The electronics bay of a spraying drone lies between two plates 46 mm apart, and needs a side wall that also anchors its canopy. With z = 0 on the lower plate, it stands on sponge at z = 2. The canopy's outline there has corners (0, -180), (±66, -158), (±139, -85), (±119, 0), (±139, 85), (±64, 160) and (0, 167), rounded to 14, 40, 16, 220, 16, 45 and 300; it leans in by 3° and is 1.8 thick. Six 3.5 mm thread-forming screws come down through the upper plate at (±111, 0), (±52, -148) and (±40, 149). The upper plate also has an 8 mm hole at (0, 149), with room for a sprue's stump. Six M3 canopy screws enter from outside at z = 14, at (±132, ±60) and (±40, 162). Four eight-sided arms, 35 across flats (main flats 17), leave along the diagonals at z = 23, and the wall must lower over them. A rubber collar on each arm, 49 wide, is then glued to the wall's outside and closes the gap. The wall carries only the canopy, in spray; 1,000 a year.

The wall has many fixings and little load, so one plastic moulding does it, 2.5 mm thick. It follows the canopy's inside with 0.3 mm of play and the same 3° lean, which is also its draft. The plastic is ASA, of which the canopy is made. PA6 can't keep that play: 3% of water from damp air swells it by about 0.7%, or nearly 1 mm a side on a width of 274 mm. ASA takes up about a tenth of that water and grows by some 0.1 mm a side, and the canopy grows with it. Solvents attack ASA, so the arm collars need a glue without them. At the top it turns in as a flange under the upper plate. Six bosses, 8 mm across and 11 deep, hang from it with 2.9 mm pilots for the screws.

The wall is too thin for a canopy insert 4 mm long. Behind each one a pad brings it to 4 mm, and the pad runs up to the flange so that the core can draw out downward. The inserts' 4 mm holes lie across that draw and are drilled after moulding. The arm notches are open at the foot, leave 0.3 mm over the arm and widen toward the foot, so the wall drops on from above. A tab on the flange at the nose takes the sprue, away from the sealing edge.

CAD program (FreeCAD, mm):

```python
"""Side wall, moulded in ASA, in the drone's coordinates: the top of the lower plate, z = 0 in the brief, is at z = 382 here."""

import math
import FreeCAD as App
import Part
from FreeCAD import Vector

ARM_ANGLES = (45, 135, 225, 315)
ARM_Z = 405
DRAFT = 1
TAPPER_PILOT = 2.9
BODY_SIDE = [(0, -180, 14), (66, -158, 40), (139, -85, 16), (119, 0, 220), (139, 85, 16), (64, 160, 45), (0, 167, 300)]
CLAMP_H = 23
FLOOR_Z, DECK_Z = ARM_Z - CLAMP_H, ARM_Z + CLAMP_H
SEAL_SQUEEZED = 2
RIM_Z = FLOOR_Z + SEAL_SQUEEZED
CANOPY_T = 1.8
CANOPY_DRAFT = 3
WALL_T, WALL_INSET, WALL_PLAY, WALL_FLANGE, WALL_BOSS_D, WALL_BOSS_H = 2.5, 2.1, 0.3, 12, 8, 11
WALL_SCREWS = [(s * x, y) for x, y in ((111, 0), (52, -148), (40, 149)) for s in (-1, 1)]
WALL_GATE_Y = 149
WALL_GATE_W = 10
CANOPY_SCREW_H = 12
INSERT_D = 4
INSERT_PAD = 1.5
INSERT_PAD_W = 9
CANOPY_SCREW_SIDES = ((2, 0.3), (3, 0.7), (5, 0.37))  # side of the outline and share of its length
COLLAR_X = 155.2
STUB_AF = 35
STUB_FLAT = 17


def sin(a):
    return math.sin(math.radians(a))


def cos(a):
    return math.cos(math.radians(a))


def tan(a):
    return math.tan(math.radians(a))


def both_sides(half):
    """A whole outline from its right half, whose ends lie on x = 0."""
    return half + [(-x, y, r) for x, y, r in half[-2:0:-1]]


def moved_in(corners, inset):
    """The corners of an outline that runs inset further in."""
    out = []
    for k, (x, y, r) in enumerate(corners):
        here = Vector(x, y, 0)
        a = (here - Vector(*corners[k - 1][:2])).normalize()
        b = (Vector(*corners[(k + 1) % len(corners)][:2]) - here).normalize()
        p = here + Vector(-a.y - b.y, a.x + b.x, 0) * (inset / (1 + a.dot(b)))
        out.append((p.x, p.y, max(r - math.copysign(1, a.cross(b).z) * inset, 0.2) if r else 0))
    return out


def outline(corners, inset=0):
    """A wire of lines and arcs through rounded corners."""
    corners, runs = moved_in(corners, inset), []
    for k, (x, y, r) in enumerate(corners):
        here = Vector(x, y, 0)
        a = (Vector(*corners[k - 1][:2]) - here).normalize()
        b = (Vector(*corners[(k + 1) % len(corners)][:2]) - here).normalize()
        half = math.degrees(a.getAngle(b)) / 2
        runs.append((here + a * (r / tan(half)), here + (a + b).normalize() * (r / sin(half) - r), here + b * (r / tan(half))))
    edges = []
    for k, (start, middle, end) in enumerate(runs):
        if corners[k][2]:
            edges.append(Part.Arc(start, middle, end).toShape())
        following = runs[(k + 1) % len(runs)][0]
        if (following - end).Length > 1e-6:
            edges.append(Part.LineSegment(end, following).toShape())
    return Part.Wire(edges)


def span(x0, x1, y0, y1, r=0):
    return [(x0, y0, r), (x1, y0, r), (x1, y1, r), (x0, y1, r)]


def prism(corners, z0, z1, draft=0, place=App.Placement(), inset=0):
    """Feature: an outline drawn from z0 to z1, narrowing by the draft."""
    first = outline(corners, inset).translated(Vector(0, 0, z0))
    if draft:
        last = outline(corners, inset + abs(z1 - z0) * tan(draft)).translated(Vector(0, 0, z1))
        solid = Part.makeLoft([first, last], True, True)
    else:
        solid = Part.Face(first).extrude(Vector(0, 0, z1 - z0))
    return solid.transformed(place.toMatrix())


def rounds(spots, d, z0, z1, draft=0, place=App.Placement()):
    """Feature: round bosses from z0 to z1, d across at z0 and narrowing by the draft."""
    way, length = Vector(0, 0, 1 if z1 > z0 else -1), abs(z1 - z0)
    solids = []
    for x, y in spots:
        seat = Vector(x, y, z0)
        if draft:
            solid = Part.makeCone(d / 2, d / 2 - length * tan(draft), length, seat, way)
        else:
            solid = Part.makeCylinder(d / 2, length, seat, way)
        solids.append(solid.transformed(place.toMatrix()))
    return solids


MIDDLE = [(0, 0)]
BODY = both_sides(BODY_SIDE)
ARMS = [App.Placement(Vector(0, 0, ARM_Z), App.Rotation(Vector(0, 0, 1), a)) for a in ARM_ANGLES]


def canopy_screws():
    """Places of the canopy's edge screws on its outer face, z pointing out."""
    places = []
    for side, share in CANOPY_SCREW_SIDES:
        a, b = Vector(*BODY_SIDE[side][:2]), Vector(*BODY_SIDE[side + 1][:2])
        out = Vector(b.y - a.y, a.x - b.x, 0).normalize()
        at = a + (b - a) * share - out * (CANOPY_SCREW_H * tan(CANOPY_DRAFT)) + Vector(0, 0, RIM_Z + CANOPY_SCREW_H)
        way = out * cos(CANOPY_DRAFT) + Vector(0, 0, sin(CANOPY_DRAFT))
        for s in (1, -1):
            x_dir, z_dir = Vector(-out.y, s * out.x, 0), Vector(s * way.x, way.y, way.z)
            places.append(App.Placement(Vector(s * at.x, at.y, at.z), App.Rotation(x_dir, z_dir.cross(x_dir), z_dir, "ZXY")))
    return places


def wall_notches():
    """Feature: the ways for the four arms, open at the foot."""
    half, flat, high = STUB_AF / 2 + WALL_PLAY, STUB_FLAT / 2 + WALL_PLAY, ARM_Z - RIM_Z + 1
    notch = [(-half - 1.8, -high, 0), (half + 1.8, -high, 0), (half, flat, 1), (flat, half, 1), (-flat, half, 1), (-half, flat, 1)]
    across = App.Placement(Vector(0, 0, 0), App.Rotation(Vector(0, 1, 0), Vector(0, 0, 1), Vector(1, 0, 0), "ZXY"))
    return [prism(notch, COLLAR_X - 10, COLLAR_X + 10, place=arm * across) for arm in ARMS]


moulded = False

skin, w, top = CANOPY_T + WALL_PLAY + WALL_T, INSERT_PAD_W / 2, DECK_Z - RIM_Z - CANOPY_SCREW_H - 1
pad = [(-w, -w, 0), (w, -w, 0), (w + 1, top, 0), (-w - 1, top, 0)]

wall = prism(BODY, RIM_Z, DECK_Z, CANOPY_DRAFT, inset=WALL_INSET)
wall = wall.cut(prism(BODY, RIM_Z, DECK_Z - WALL_T, CANOPY_DRAFT, inset=WALL_INSET + WALL_T))
wall = wall.cut(prism(BODY, DECK_Z - WALL_T, DECK_Z, CANOPY_DRAFT, inset=WALL_FLANGE))
gate = span(-WALL_GATE_W / 2, WALL_GATE_W / 2, WALL_GATE_Y - WALL_GATE_W / 2, WALL_GATE_Y + WALL_GATE_W, 3)
wall = wall.fuse(prism(gate, DECK_Z, DECK_Z - WALL_T, CANOPY_DRAFT)).removeSplitter()
wall = wall.cut(wall_notches())
wall = wall.fuse(rounds(WALL_SCREWS, WALL_BOSS_D, DECK_Z, DECK_Z - WALL_BOSS_H, DRAFT)).removeSplitter()
wall = wall.cut(rounds(WALL_SCREWS, TAPPER_PILOT, DECK_Z, DECK_Z - WALL_BOSS_H))
for place in canopy_screws():
    wall = wall.fuse(prism(pad, 0.5 - skin, -skin - INSERT_PAD, place=place)).removeSplitter()
    if not moulded:
        wall = wall.cut(rounds(MIDDLE, INSERT_D, 0, -skin - INSERT_PAD - 1, place=place))

result = wall.removeSplitter()
Part.show(result)
```
